Core of a small servo, 30,000 a year. It sheds 3 W from the motor, and its long sides are on show. Datum: lower seam, plan centre, x toward the lead; mm.

- Covers: outside 40.3 × 20.2, R1.2; seams z 0 and 14.4; openings 38.1 × 18.0, R1.45.
- Motor: Ø16, x −10.45, face z 15.2, nose Ø4.48, M1.6 screws y ±5.5; pinion Ø3.8 to z 18.5.
- First gear: x −1, turns on z 16.4; wheel Ø16.3, z 16.7–17.7, enters sideways.
- Pins Ø2: x −1, foot z 9.1, 150 N; x −10, foot z 19.4, 30 N. The latter's gear turns on z 21.4, with a skirt of Ø8 bore below.
- Bearing: bore 6, x 10, z 18.1–20.6, 262 N.
- Potentiometer: x 10, face z 13.7, neck Ø3.97, M1.6 at radius 7.4, ±135°.
- Board: top z 3.8, x −0.2 to 18, width 15.9.
- Screws Ø2: x ±17.6, y ±7.5.
- Boot: 7 wide, +x end, below z 0; only its outer flange laps the end face, up to z 0.9.

Heat and accurate axes ask for metal. Aluminium 6063 is milled from bar from both ends, because the two sides hold different rooms.

The motor stands in a 16.05 mm bore, with 1.7 to 2.1 mm of wall beside it, between the seams, for the heat to cross. The centre pin gets a seat 7.3 mm deep in the wall between motor and potentiometer.

The second pin lies over the motor pinion, so a 7.4 mm tower bridges it. A window 1.7 mm high admits the first wheel. The tower's pin seat is only 2.0 mm deep, which is acceptable at 30 N.

The bearing's inner ring slides onto a 5.99 mm boss, bored 4 mm for the potentiometer's neck. A ledge at least 0.8 mm wide carries the board all round.

Lips 0.05 mm clear of the covers locate them, and the lower one is cut away 7.4 mm wide for the boot. Six grooves a side, 1.2 wide and 0.35 deep, are cut after black anodising and show bright.

The part in CadQuery (millimetres):

```python
"""Middle case."""

import math
import cadquery as cq

CASE_L, CASE_W, CORNER_R = 40.3, 20.2, 1.2
MIDDLE_H = 14.4
WALL = 1.1
EDGE_BREAK, LEAD_IN = 0.15, 0.3
SCREW_X, SCREW_Y = 17.6, 7.5
SCREW_PLACES = [(i * SCREW_X, j * SCREW_Y) for i in (1, -1) for j in (1, -1)]
LIP_PLAY, LIP_R, LIP_H, PLATEAU_H = 0.05, 1.4, 1.0, 2.0
LIP_L, LIP_W = CASE_L - 2 * (WALL + LIP_PLAY), CASE_W - 2 * (WALL + LIP_PLAY)
SMALL_D = 1.6
SMALL_CLEAR_D = 1.8
STAGES = [(0.3, 10, 53, 1.0), (0.3, 12, 48, 1.5), (0.3, 12, 48, 2.0), (0.4, 13, 42, 4.3)]
CENTRES = [m * (pinion + wheel) / 2 for m, pinion, wheel, _ in STAGES]
FACES = [stage[3] for stage in STAGES]
OUTPUT_X = 10
CENTRE_X = OUTPUT_X - CENTRES[3]
SECOND_X = CENTRE_X - CENTRES[2]
MOTOR_X = CENTRE_X - CENTRES[0]
GEAR_GAP, END_PLAY = 0.3, 0.05
FIRST_WHEEL_Z = GEAR_GAP
SECOND_WHEEL_Z = FIRST_WHEEL_Z + FACES[0] + GEAR_GAP
THIRD_PINION_Z = SECOND_WHEEL_Z + FACES[1] + GEAR_GAP
OUTPUT_WHEEL_Z = THIRD_PINION_Z + 2 * END_PLAY
LUG_Z = OUTPUT_WHEEL_Z + FACES[3] + GEAR_GAP
THIRD_WHEEL_Z = LUG_Z + 2 * END_PLAY
CEILING_Z = THIRD_WHEEL_Z + FACES[2] + GEAR_GAP
HAT_TOP_Z = THIRD_WHEEL_Z - GEAR_GAP
HAT_CROWN = 2.8
TOWER_H = HAT_TOP_Z - HAT_CROWN - 2 * END_PLAY
HUB_Z = 1.7  # underside of the lower bearing, measured from the deck (DECK_Z)
CENTRE_PIN_L = 20
SECOND_PIN_L = 10
PIN_SEAT_D, PIN_DRILL_D = 2.01, 1.65  # reamed; the pin stands on the step
PIN_ROOM_H = 0.5
CENTRE_FLOAT, SECOND_FLOAT = 0.6, 0.3  # over each pin, for the tolerance of its length
BUSH_L = 2.3
PIN_ROOF_Z = CEILING_Z + BUSH_L + PIN_ROOM_H
BEARING_W = 2.5
JOURNAL_D = 5.99
GROOVES, GROOVE_W, GROOVE_PITCH, GROOVE_DEPTH = 6, 1.2, 2.05, 0.35
GROOVE_WRAP = 2.4  # how far a groove runs into the end face
DECK_Z = MIDDLE_H + PLATEAU_H
MOTOR_Z, POT_Z, LEDGE_Z = DECK_Z - 1.2, DECK_Z - 2.7, 3.8  # faces under the deck
MOTOR_BORE, THROUGH_D = 16.05, 2.1
CHAMBER_W, CHAMBER_END, CHAMBER_X, LEDGE_X = 16.3, 18.2, 0, -0.4
CHAMBER_R, CHAMBER_END_R = 4, 6.5
LEDGE_W = 0.8  # the board lies on it all round
TOWER_D, PINION_ROOM_D, PINION_ROOM_H = 7.4, 4.5, 2.4
WHEEL_ROOM = 8.35  # from the centre pin to the window's back and the boss's flat
BOSS_D, BOSS_BORE, BOSS_H = 7, 4, HUB_Z + BEARING_W - 2 * END_PLAY
CENTRE_SEAT_L, SECOND_SEAT_L = CENTRE_PIN_L + CENTRE_FLOAT - PIN_ROOF_Z, SECOND_PIN_L + SECOND_FLOAT - PIN_ROOF_Z + TOWER_H
LIP_GAP_W = 7.4  # for the boot
MOTOR_PCD = 11
POT_EAR_R = 7.4
POT_EAR_ANGLE = 135
POT_EARS = [(POT_EAR_R * math.cos(math.radians(a)), POT_EAR_R * math.sin(math.radians(a))) for a in (POT_EAR_ANGLE, -POT_EAR_ANGLE)]
STAND = (True, True, False)


def chamber(start, top, inset=0):
    """The room for potentiometer and board, rounded at the lead's end to pass the case screws."""
    return (
        cq.Workplane("XY", origin=((start + CHAMBER_END) / 2, 0, -LIP_H))
        .rect(CHAMBER_END - start - 2 * inset, CHAMBER_W - 2 * inset)
        .extrude(LIP_H + top)
        .edges("|Z and <X").fillet(CHAMBER_R - inset)
        .edges("|Z and >X").fillet(CHAMBER_END_R - inset)
    )


GROOVE_LEVELS = [MIDDLE_H / 2 + (k - (GROOVES - 1) / 2) * GROOVE_PITCH - GROOVE_W / 2 for k in range(GROOVES)]
GROOVE_END_Y = CASE_W / 2 - GROOVE_WRAP


def groove():
    """What a groove takes from both long sides: it follows the corners and slopes out on the end faces."""
    x, y = CASE_L / 2, CASE_W / 2
    floor = (
        cq.Workplane("XY")
        .polyline([
            (x, GROOVE_END_Y), (x - GROOVE_DEPTH, y - GROOVE_DEPTH), (GROOVE_DEPTH - x, y - GROOVE_DEPTH), (-x, GROOVE_END_Y),
            (-x, -GROOVE_END_Y), (GROOVE_DEPTH - x, GROOVE_DEPTH - y), (x - GROOVE_DEPTH, GROOVE_DEPTH - y), (x, -GROOVE_END_Y),
        ])
        .close()
        .extrude(GROOVE_W)
        .edges("|Z and (>Y or <Y)").fillet(CORNER_R)
    )
    return (
        cq.Workplane("XY")
        .pushPoints([(0, y), (0, -y)])
        .rect(CASE_L + 2, 2 * GROOVE_WRAP)
        .extrude(GROOVE_W)
        .cut(floor)
    )


def make_middle_case():
    case = (
        cq.Workplane("XY")
        .box(CASE_L, CASE_W, MIDDLE_H, centered=STAND)
        .edges("|Z").fillet(CORNER_R)
        .faces("|Z").edges().chamfer(EDGE_BREAK)
    )
    cutter = groove()
    for z in GROOVE_LEVELS:
        case = case.cut(cutter.translate((0, 0, z)))

    # Lips that locate the covers
    lips = (
        cq.Workplane("XY", origin=(0, 0, -LIP_H))
        .box(LIP_L, LIP_W, LIP_H + DECK_Z, centered=STAND)
        .edges("|Z").fillet(LIP_R)
        .faces("|Z").edges().chamfer(EDGE_BREAK)
    )
    case = case.union(lips)

    # Tower over the motor pinion, and the boss for the lower bearing
    deck = cq.Workplane("XY", origin=(0, 0, DECK_Z))
    tower = deck.moveTo(SECOND_X, 0).circle(TOWER_D / 2).extrude(TOWER_H)
    boss = deck.moveTo(OUTPUT_X, 0).circle(BOSS_D / 2).extrude(HUB_Z)
    journal = (
        deck.moveTo(OUTPUT_X, 0).circle(JOURNAL_D / 2).extrude(BOSS_H)
        .faces(">Z").edges().chamfer(LEAD_IN)
    )
    case = case.union(tower).union(boss).union(journal)
    # the first wheel slides in from the side
    case = case.cut(deck.moveTo(CENTRE_X, 0).box(2 * WHEEL_ROOM, LIP_W, HUB_Z, centered=STAND))

    # Motor bore and the room for its pinion
    motor_room = (
        cq.Workplane("XZ", origin=(MOTOR_X, 0, -LIP_H))
        .polyline([
            (0, 0),
            (MOTOR_BORE / 2 + EDGE_BREAK, 0),
            (MOTOR_BORE / 2, EDGE_BREAK),
            (MOTOR_BORE / 2, LIP_H + MOTOR_Z),
            (PINION_ROOM_D / 2, LIP_H + MOTOR_Z),
            (PINION_ROOM_D / 2, LIP_H + DECK_Z + PINION_ROOM_H),
            (0, LIP_H + DECK_Z + PINION_ROOM_H),
        ])
        .close()
        .revolve(360, (0, 0, 0), (0, 1, 0))
    )
    case = case.cut(motor_room)

    # Chamber, with a ledge for the board, and the gap for the boot
    case = case.cut(chamber(CHAMBER_X, POT_Z, LEDGE_W)).cut(chamber(LEDGE_X, LEDGE_Z))
    case = case.cut(
        cq.Workplane("XY", origin=(CHAMBER_END, 0, -LIP_H))
        .box(2 * (CASE_L / 2 - CHAMBER_END), LIP_GAP_W, LIP_H, centered=STAND)
    )

    # Holes
    case = case.cut(deck.pushPoints(SCREW_PLACES).circle(THROUGH_D / 2).extrude(-(DECK_Z + LIP_H)))
    case = case.cut(
        deck.pushPoints([(MOTOR_X, MOTOR_PCD / 2), (MOTOR_X, -MOTOR_PCD / 2)])
        .circle(SMALL_CLEAR_D / 2)
        .extrude(MOTOR_Z - DECK_Z)
    )
    case = case.cut(
        deck.pushPoints([(OUTPUT_X + x, y) for x, y in POT_EARS])  # M1.6
        .circle(SMALL_D / 2)
        .extrude(POT_Z - DECK_Z)
    )
    case = case.cut(deck.moveTo(CENTRE_X, 0).circle(PIN_SEAT_D / 2).extrude(-CENTRE_SEAT_L))
    case = case.cut(deck.moveTo(CENTRE_X, 0).circle(PIN_DRILL_D / 2).extrude(-(CENTRE_SEAT_L + 0.6)))
    tower_top = cq.Workplane("XY", origin=(SECOND_X, 0, DECK_Z + TOWER_H))
    case = case.cut(tower_top.circle(PIN_SEAT_D / 2).extrude(-SECOND_SEAT_L))
    case = case.cut(tower_top.circle(PIN_DRILL_D / 2).extrude(-TOWER_H))
    case = case.cut(deck.moveTo(OUTPUT_X, 0).circle(BOSS_BORE / 2).extrude(TOWER_H, both=True))
    return case


result = make_middle_case()
```
